In a 400 V distribution rack, this conductor feeds the middle pole of an outgoing breaker from the middle one of three horizontal busbars. Sizes are from the bolt hole in the busbar's front face.

- Busbar: 60 mm high, with an M10 bolt at mid-height. The next busbar, of another phase, has its middle 110 mm lower in the same plane.
- Breaker pad: its face is 141 mm further forward and its M10 hole 216.5 mm lower, straight below. The pad lies in a recess 31.5 mm wide, open at the top, whose floor is 14 mm under the hole.
- Conductors of the other two phases run down beside it at 45 mm centres.
- Keep at least 12 mm of air between phases.
- It carries 400 A continuously and sees faults of 24 kA.
- Damp outdoor air reaches the rack.
- Three for each rack: 600 a year.

The two bolted faces are parallel but 141 mm apart, so a copper flat with two right-angle bends joins them: up against the busbar, forward, then down to the breaker.

The section is 30 × 8 mm. A width of 30 enters the 31.5 mm recess and leaves 15 mm of air to the conductors at 45 mm centres. At the 11 mm bolt holes, 400/((30 − 11) × 8) = 2.6 A/mm². The 30 mm side also lies in the direction in which fault currents push the phases apart, where the bar is stiffest.

The forward leg's underside is 52 mm below the busbar's bolt. The next busbar's top edge is at 80, so 28 mm of air remains. The lower end stops 13 mm past its hole, just above the recess's floor.

Bending bar stock wastes little copper and needs no special tool. The inside radius equals the thickness, 8 mm. Tin protects the joints from damp air.

The part in OpenSCAD (millimetres):

```openscad
// Tail B. y runs to the rear and z up; the bolt hole in the busbar's front face is at x = 0, y = 300, z = 930.

$fn = 96;

STOUT = 3;
CLEAR_10 = 11;  // clearance hole
BAR_T = 10;
RACK_Y = [100, 363];
PLATE_Y_AT = 196;
BUS_H = 60;
BUS_Z = [1040, 930, 820];
INSULATOR_H = 50;
BUS_BACK = RACK_Y[1] - STOUT - INSULATOR_H;
TAIL = [30, 8];
TAIL_DROP = 52;
FEEDER_Z = 600;
FEEDER_PAD_Y = 113.5;
FEEDER_PAD_Z = 37;
eps = 0.1;

z = BUS_Z[1];

face = BUS_BACK - BAR_T;
pad = PLATE_Y_AT - FEEDER_PAD_Z;
pad_z = FEEDER_Z + FEEDER_PAD_Y;

function arc(centre, r, from, to, steps = $fn / 4) =
    [for (i = [0 : steps])
        let (a = from + (to - from) * i / steps)
        centre + r * [cos(a), sin(a)]];

// Side view of the bent bar: y across, z up.
module profile() {
    t = TAIL[1];
    r = t;  // inside radius
    low = z - TAIL_DROP;
    bottom = pad_z - 13;
    top = z + BUS_H / 2;
    bend_1 = [pad + r, low - r];
    bend_2 = [face - t - r, low + t + r];

    polygon(concat(
        [[pad, bottom]],
        arc(bend_1, r, 180, 90),
        arc(bend_2, r + t, 270, 360),
        [[face, top], [face - t, top]],
        arc(bend_2, r, 360, 270),
        arc(bend_1, r + t, 90, 180),
        [[pad - t, bottom]]
    ));
}

difference() {
    rotate([90, 0, 90])
        linear_extrude(height = TAIL[0], center = true)
            profile();

    for (hole_z = [z, pad_z])
        translate([0, face + eps, hole_z])
            rotate([90, 0, 0])
                cylinder(d = CLEAR_10, h = face - pad + TAIL[1] + 2 * eps);
}
```
